Top cover and upper half of the frame of a small indoor quadcopter; 30,000 a year. Datum: craft centre, z = 0 at the level seam.
- Four rotor axes lie on the diagonals, 101.1 mm out. A bearing tower, 7.1 mm across, rises through the cover to z = 17.1. Blades sweep above z = 27.
- A 7 mm motor stands 87.7 mm out, its top at z = 16.6. It must not creep upward, needs cooling air, and its leads arch 3 mm over it.
- The lower shell's outline has 17.6 mm radius ends round the rotors. Its locating ribs stand 2 mm above the seam, 1.05 mm inside the outline.
- Screws of 1.4 mm come from below. In each arm three reach z = 4: at 70 mm out, and 14.8 mm from the rotor axis, 52° either side of outward. One, 52.5 mm out, seats at z = 5.5 and reaches 9.5.
- A guard's tongue, 12.5 x 5.5 mm, enters at each tip above the seam.
- Thrust is 0.6 N a rotor. Shell walls under 0.9 mm don't fill.

Flight loads are small, so filling the mould sets the wall: ABS, 0.9 mm, with about 0.8 mm left only under a fine ring groove on each arm. The shell is moulded with its opening at the seam and fed in the middle of the flat crown, at equal distance from all four pods.

Everything is shaped to leave the mould vertically. The motor caps taper from about 6.5 to 5.4 mm in radius and rise to 22 mm, which leaves room for the leads and stays under the blades. Their four 2.5 mm air slots run out through the top, so they need no slide. Two ribs in each cap end 0.4 mm above the motor and keep it down.

A plinth joins each cap to the tower's hole, which is 7.6 mm across, so the tower stands about 0.3 mm clear of the shell. The screws cut into 1.1 mm pilots in tapered bosses. The three outer bosses of each arm are 4 mm across and end on the seam, where they clamp what lies below. The guard slot is 13 x 5.9 mm. Short ribs reach below the seam and locate the lower shell in turn.

The part in build123d (millimetres):

```python
"""Upper shell."""

import math
from functools import cache
from build123d import *

ROTOR_SQUARE = 143
AXIS_U = ROTOR_SQUARE / math.sqrt(2)
ARMS = {"rear right": (45, -1, 123), "front right": (135, 1, 59), "front left": (225, -1, 110), "rear left": (315, 1, 53)}
MODULE = 0.4
PINION_TEETH, GEAR_TEETH = 9, 58
CENTRES = MODULE * (PINION_TEETH + GEAR_TEETH) / 2
MOTOR_U = AXIS_U - CENTRES
WALL = 0.9
RIB = 0.9
DRAFT, SLIGHT_DRAFT = 1, 0.6
POD_R = 17.6
CROWN_Z, CROWN_EDGE = 22.9, 4
SEAM_LEAN = 0.04
PLAN = ((0, 23.1, 23.1), (14, 30, 18), (31, 40, 14.2), (45, 50, 12), (57.5, 60, 10.2), (67, 68, 8.9),
        (74.5, 74.5, 8.5), (81.5, 81, 10), (88.5, 88, 12.9), (95, 95, 16.1), (AXIS_U, AXIS_U, POD_R))
UPPER = ((26, 2.6, 0.2), (23.2, 2.5, 0.2), (19.9, 2.45, 0.22), (17.1, 2.35, 0.25), (14.6, 2.2, 0.25), (12.6, 2.1, 0.2),
         (10.9, 2.1, 0.1), (10, 2.1, 0), (11, 2.2, 0), (12.2, 2.35, 0), (12.6, 2.4, 0))
LEVELS = (0, 5, 13, 24, 37, 50, 63, 76, 85, 90)
REGISTER_W, REGISTER_H, REGISTER_DEPTH, REGISTER_PLAY, REGISTER_LEAD_IN = 1.6, 2, 15, 0.15, (0.6, 1.2)
UPPER_REGISTERS = (1,)
CAP_R, CAP_TOP_R, CAP_FOOT_Z, CAP_Z, CAP_EDGE = 7, 5.4, 7, 22, 1
PIP_R, PIP_H = 1, 0.6
KEEPER_V, KEEPER_GAP = 2.4, 0.4  # two ribs in the cap keep the motor down
VENT_W, VENT_R, VENT_Z = 2.5, 3.9, 14.5
PLINTH_Z, PLINTH_R, PLINTH_CAP_R, PLINTH_DRAFT, PLINTH_EDGE, PLINTH_BLEND = 15.6, 5, 5.7, 5, 0.7, 1
GUARD_W, GUARD_H, GUARD_U = 13, 5.9, 112.2
DIMPLE_D, DIMPLE_Z, DIMPLE_RING_D, DIMPLE_RING = 2.2, 11.2, 6.4, (0.4, 0.12)
PILOT_D = 1.1
SHELL_SCREW_L = 7
BOSS_D = 3.2
CLAMP_D = 4
WELL_GRIP = 3
POD_SCREW_R, POD_SCREW_ANGLE = 14.8, 52
NECK_U, ROOT_U, ROOT_Z = 70, 52.5, 5.5
NECK_PILOT_Z, ROOT_PILOT_Z = 9.5, 14
POD_SCREWS = [(AXIS_U + POD_SCREW_R * math.cos(math.radians(POD_SCREW_ANGLE)), side * POD_SCREW_R * math.sin(math.radians(POD_SCREW_ANGLE))) for side in (1, -1)]
CARRIER_SEATS = [*POD_SCREWS, (NECK_U, 0)]
CORELESS_MOTOR_L = 20  # can length, without the front bearing's nose
MOTOR_Z = -3.4
TOWER_D = 7
TOWER_PLAY = 0.6
UP = (Align.CENTER, Align.CENTER, Align.MIN)


def each_arm():
    return PolarLocations(0, len(ARMS), 45)


def post(d, start, end, draft=SLIGHT_DRAFT):
    """A round post or core pin along z, d across at its tip, z = start, and wider toward its root, z = end."""
    root = d / 2 + abs(end - start) * math.tan(math.radians(draft))
    low, high = (d / 2, root) if start < end else (root, d / 2)
    foot = Plane.XY.offset(min(start, end))
    return Solid.make_cone(low, high, abs(end - start), foot) if draft else Solid.make_cylinder(d / 2, abs(end - start), foot)


def block(x, y, start, end, draft=SLIGHT_DRAFT, corner=0):
    """A rib or a block between two x and two y at its tip, z = start, and wider toward its root, z = end."""
    with BuildPart() as part:
        with BuildSketch(Plane.XY.offset(start)):
            with Locations((sum(x) / 2, sum(y) / 2)):
                size = abs(x[1] - x[0]), abs(y[1] - y[0])
                RectangleRounded(*size, corner) if corner else Rectangle(*size)
        spread = abs(end - start) * math.tan(math.radians(draft))
        with BuildSketch(Plane.XY.offset(end)):
            with Locations((sum(x) / 2, sum(y) / 2)):
                size = [s + 2 * spread for s in size]
                RectangleRounded(*size, corner + spread) if corner else Rectangle(*size)
        loft(ruled=True)
    return part.part


def about(middle, size):
    return middle - size / 2, middle + size / 2


def section(station, row):
    """Points of a station, from the seam to the ridge."""
    (ridge, u, v), (high, full, fall) = station, row
    out, points = Vector(u - ridge, v), []
    for angle in map(math.radians, LEVELS):
        across, up = abs(math.cos(angle)), math.sin(angle)
        reach = (across ** full + up ** full) ** (-1 / full)
        across, up = across * reach, up * reach
        lean = 1 - SEAM_LEAN * up * abs(high) / out.length
        points.append(Vector(ridge, 0, up * (high - fall * across * out.length)) + out * across * lean)
    return points


def flow_line(points, level):
    """A curve through one level of all stations. It leaves the waist squarely and meets the pod's round end."""
    run = [0]
    for a, b in zip(PLAN, PLAN[1:]):
        run.append(run[-1] + math.dist(a[1:], b[1:]))
    share = math.cos(math.radians(level))
    start = Vector(1, -1).normalized() * share if level < 90 else Vector(0.02, 0)
    return Edge.make_spline(list(points), [start, Vector(1, 0)], parameters=run, scale=False)


@cache
def flank(rows, inset=0):
    """Half an arm, from the waist to the rotor's axis, lying inset below the outside."""
    grid = [section(station, row) for station, row in zip(PLAN, rows)]
    if inset:
        outside, side = flank(rows), math.copysign(1, rows[0][0])
        for points in grid:
            for k, point in enumerate(points):
                normal = outside.normal_at(point)
                normal *= math.copysign(1, normal.Z * side)
                if k == len(points) - 1:
                    points[k] = point - Vector(0, 0, inset / normal.Z)
                elif k == 0:
                    points[k] = point - Vector(normal.X, normal.Y).normalized() * inset
                else:
                    points[k] = point - normal * inset
        grid[0] = [Vector((p.X + p.Y) / 2, (p.X + p.Y) / 2, p.Z) for p in grid[0]]
        grid[0][-1] = Vector(0, 0, rows[0][0] - side * inset)
        grid[-1] = [Vector(AXIS_U, p.Y, p.Z) for p in grid[-1]]
    return Shell.make_loft([Wire([flow_line(points, level)]) for points, level in zip(zip(*grid), LEVELS)]).face()


def all_round(shapes):
    return [shape.rotate(Axis.Z, heading) for heading, _, _ in ARMS.values() for shape in shapes]


@cache
def skin(rows, inset=0):
    """All that lies between the seam's plane and one half of the skin."""
    side = flank(rows, inset)
    end = side.edges().sort_by(Axis.X)[-1]
    faces = all_round([side, side.mirror(Plane.XZ), Face.revolve(end, -180, Axis((AXIS_U, 0, 0), (0, 0, 1)))])
    rim = [edge for face in faces for edge in face.edges() if abs(edge.center().Z) < 1e-4]
    return Solid(Shell([*faces, Face(Wire(rim))])).fix()


def register(keep):
    """The web (bottom) or the tip (top) of a locating rib, drawn upside down. The shell's wall lies at x = 0 and has its inside toward +x."""
    face, (lead_in, lead_h) = WALL + REGISTER_PLAY, REGISTER_LEAD_IN
    with BuildPart() as rib:
        add(block((WALL / 2, WALL + REGISTER_W), about(0, RIB), REGISTER_H, -REGISTER_DEPTH))
        with BuildSketch(Plane.XZ):
            Polygon((0, 0), (face, 0), (face + 0.05, REGISTER_H - lead_h), (face + lead_in, REGISTER_H), (0, REGISTER_H), align=None)
        extrude(amount=RIB, both=True, mode=Mode.SUBTRACT)
        split(bisect_by=Plane.XY, keep=keep)
    return rib.part


def on_seam(stations):
    """Places on both sides of all arms, with x pointing in from the seam."""
    seam, places = flow_line([Vector(u, v) for _, u, v in PLAN], 0), []
    for _, u, v in (PLAN[k] for k in stations):
        along = seam.tangent_at(Vector(u, v))
        inward = math.degrees(math.atan2(-along.X, along.Y))
        places += [Rot(0, 0, heading) * Pos(u, side * v) * Rot(0, 0, side * inward) for heading, _, _ in ARMS.values() for side in (1, -1)]
    return places


def upper_registers(keep):
    rib = register(keep).mirror(Plane.XY)
    return [place * rib for place in on_seam(UPPER_REGISTERS)]


def pod_top(inset):
    """The motor cap, and the plinth that runs from it to the rotor's tower."""
    with BuildPart() as top:
        with BuildSketch(Plane.XY.offset(PLINTH_Z - inset)):
            with BuildLine():
                cap_r, tower_r = PLINTH_CAP_R - inset, PLINTH_R - inset
                tilt = math.asin((cap_r - tower_r) / CENTRES)
                along, across = math.sin(tilt), math.cos(tilt)
                inner = [(MOTOR_U + cap_r * along, side * cap_r * across) for side in (1, -1)]
                outer = [(AXIS_U + tower_r * along, side * tower_r * across) for side in (1, -1)]
                Polyline(outer[0], inner[0], inner[1], outer[1])
                ThreePointArc(outer[0], (AXIS_U + tower_r, 0), outer[1])
            make_face()
        extrude(amount=CAP_FOOT_Z - PLINTH_Z + inset, taper=-PLINTH_DRAFT)
        if not inset:
            fillet([edge for edge in top.edges().group_by(Axis.Z)[-1] if edge.center().X > MOTOR_U + 1], PLINTH_EDGE)
        with BuildSketch(Plane.XZ) as profile:
            foot, head = MOTOR_U + CAP_R - inset, MOTOR_U + CAP_TOP_R - inset
            Polygon((MOTOR_U, CAP_FOOT_Z - 1), (foot, CAP_FOOT_Z - 1), (head, CAP_Z - inset), (MOTOR_U, CAP_Z - inset), align=None)
            fillet(profile.vertices().group_by(Axis.Y)[-1].sort_by(Axis.X)[-1], max(CAP_EDGE - inset, 0.3))
        revolve(axis=Axis((MOTOR_U, 0, 0), (0, 0, 1)))
        if not inset:
            with BuildSketch(Plane.XZ):
                with BuildLine():
                    Polyline((MOTOR_U, CAP_Z + PIP_H), (MOTOR_U, CAP_Z), (MOTOR_U + PIP_R, CAP_Z))
                    TangentArc((MOTOR_U, CAP_Z + PIP_H), (MOTOR_U + PIP_R, CAP_Z), tangent=(1, 0))
                make_face()
            revolve(axis=Axis((MOTOR_U, 0, 0), (0, 0, 1)))
    return top.part


def is_foot(edge):
    """Whether a cap or a plinth meets the pod in this edge."""
    box = edge.bounding_box()
    u, v = zip(*(((abs(p.X) + abs(p.Y)) / math.sqrt(2), abs(abs(p.X) - abs(p.Y)) / math.sqrt(2)) for p in (edge @ 0.3, edge @ 0.6)))
    near = MOTOR_U - CAP_R - 1 < min(u) and max(u) < AXIS_U + CAP_R and 0.001 < max(v) < CAP_R + 1
    return near and CAP_FOOT_Z < box.min.Z and box.max.Z < PLINTH_Z - 2 * PLINTH_EDGE


@cache
def upper_form():
    """The upper shell, solid."""
    with BuildPart() as form:
        add(skin(UPPER))
        split(bisect_by=Plane.XY.offset(CROWN_Z), keep=Keep.BOTTOM)
        fillet(form.faces().sort_by(Axis.Z)[-1].edges(), CROWN_EDGE)
        top = pod_top(0)
        with each_arm():
            add(top)
        fillet([edge for edge in form.edges() if is_foot(edge)], PLINTH_BLEND)
    return form.part


@cache
def guard_slots():
    with BuildPart() as slots:
        slot = block((GUARD_U - 1, AXIS_U + POD_R + 2), about(0, GUARD_W), GUARD_H, -1, DRAFT)
        with each_arm():
            add(slot)
    return slots.part


@cache
def upper_room():
    """The room under the upper shell, round its bosses, cheeks and keepers."""
    pilot_l = SHELL_SCREW_L - WELL_GRIP + 0.6
    with BuildPart() as bosses:
        with Locations(*POD_SCREWS):
            add(post(CLAMP_D, 0, 11))
        with Locations((NECK_U, 0)):
            add(post(CLAMP_D, 0, 13))
        with Locations((ROOT_U, 0)):
            add(post(BOSS_D, ROOT_Z, 17))
        for side in (1, -1):
            add(block((GUARD_U, AXIS_U + POD_R), (side * (GUARD_W / 2 - 0.5), side * (GUARD_W / 2 + RIB)), 0, 11))
            add(block(about(MOTOR_U, RIB), (side * KEEPER_V, side * CAP_R), MOTOR_Z + CORELESS_MOTOR_L + KEEPER_GAP, CAP_Z))
    with BuildPart() as pilots:
        with Locations(*CARRIER_SEATS, (ROOT_U, 0, ROOT_Z)):
            add(post(PILOT_D, pilot_l, -1, 0))
        # Beyond the screw, the pins of the tall bosses taper
        for u, start, tip in ((NECK_U, pilot_l, NECK_PILOT_Z), (ROOT_U, ROOT_Z + pilot_l, ROOT_PILOT_Z)):
            with Locations((u, 0, start)):
                Cone(PILOT_D / 2, PILOT_D / 2 - 0.1, tip - start, align=UP)
    with BuildPart() as room:
        add(skin(UPPER, WALL))
        split(bisect_by=Plane.XY.offset(CROWN_Z - WALL), keep=Keep.BOTTOM)
        fillet(room.faces().sort_by(Axis.Z)[-1].edges(), CROWN_EDGE - WALL)
        top = pod_top(WALL)
        with each_arm():
            add(top)
            add(bosses.part, mode=Mode.SUBTRACT)
            add(pilots.part)
        add(upper_registers(Keep.BOTTOM), mode=Mode.SUBTRACT)
        add(guard_slots())
    return room.part


def dimple_ring():
    """The fine groove round a dimple, which follows the skin."""
    wide, deep = DIMPLE_RING
    with BuildPart() as ring:
        with Locations((NECK_U, 0)):
            add(post(DIMPLE_RING_D, CAP_FOOT_Z, PLINTH_Z, DRAFT))
            add(post(DIMPLE_RING_D - 2 * wide, PLINTH_Z, CAP_FOOT_Z, DRAFT), mode=Mode.SUBTRACT)
        add(skin(UPPER).rotate(Axis.Z, -45).translate((0, 0, -deep)), mode=Mode.SUBTRACT)
    return ring.part


@cache
def upper_openings():
    """Vents, tower holes and dimples: what is formed from above."""
    with BuildPart() as vent:
        with BuildSketch(Plane.YZ.offset(VENT_R)):
            with BuildLine():
                half, spread = VENT_W / 2, (CAP_Z - VENT_Z) * math.tan(math.radians(DRAFT))
                Polyline((-half, VENT_Z + half), (-half - spread, CAP_Z + 1), (half + spread, CAP_Z + 1), (half, VENT_Z + half))
                ThreePointArc((-half, VENT_Z + half), (0, VENT_Z), (half, VENT_Z + half))
            make_face()
        extrude(amount=CAP_R - VENT_R)
        add(block((VENT_R + 0.15, 2 * CAP_R), about(0, VENT_W + 0.2), VENT_Z - 0.1, CAP_Z + 1, DRAFT, VENT_W / 2), mode=Mode.INTERSECT)
    with BuildPart() as arm:
        with Locations((MOTOR_U, 0)):
            with PolarLocations(0, 2, 135, 180):
                add(vent.part)
            # The outer two end on the plinth
            with PolarLocations(0, 2, -45, 180):
                add(vent.part & block((0, CAP_R + 1), about(0, CAP_R), PLINTH_Z + 0.4, CAP_Z + 2))
        with Locations((AXIS_U, 0)):
            add(post(TOWER_D + TOWER_PLAY, PLINTH_Z - WALL - 0.2, PLINTH_Z + 1))
        with Locations((NECK_U, 0, DIMPLE_Z)):
            Sphere(DIMPLE_D * 0.6, align=UP)
        add(dimple_ring())
    with BuildPart() as openings:
        with each_arm():
            add(arm.part)
    return openings.part


with BuildPart() as shell:
    add(upper_form())
    add(upper_room(), mode=Mode.SUBTRACT)
    add(upper_openings(), mode=Mode.SUBTRACT)
    add(upper_registers(Keep.TOP))

result = shell.part
```
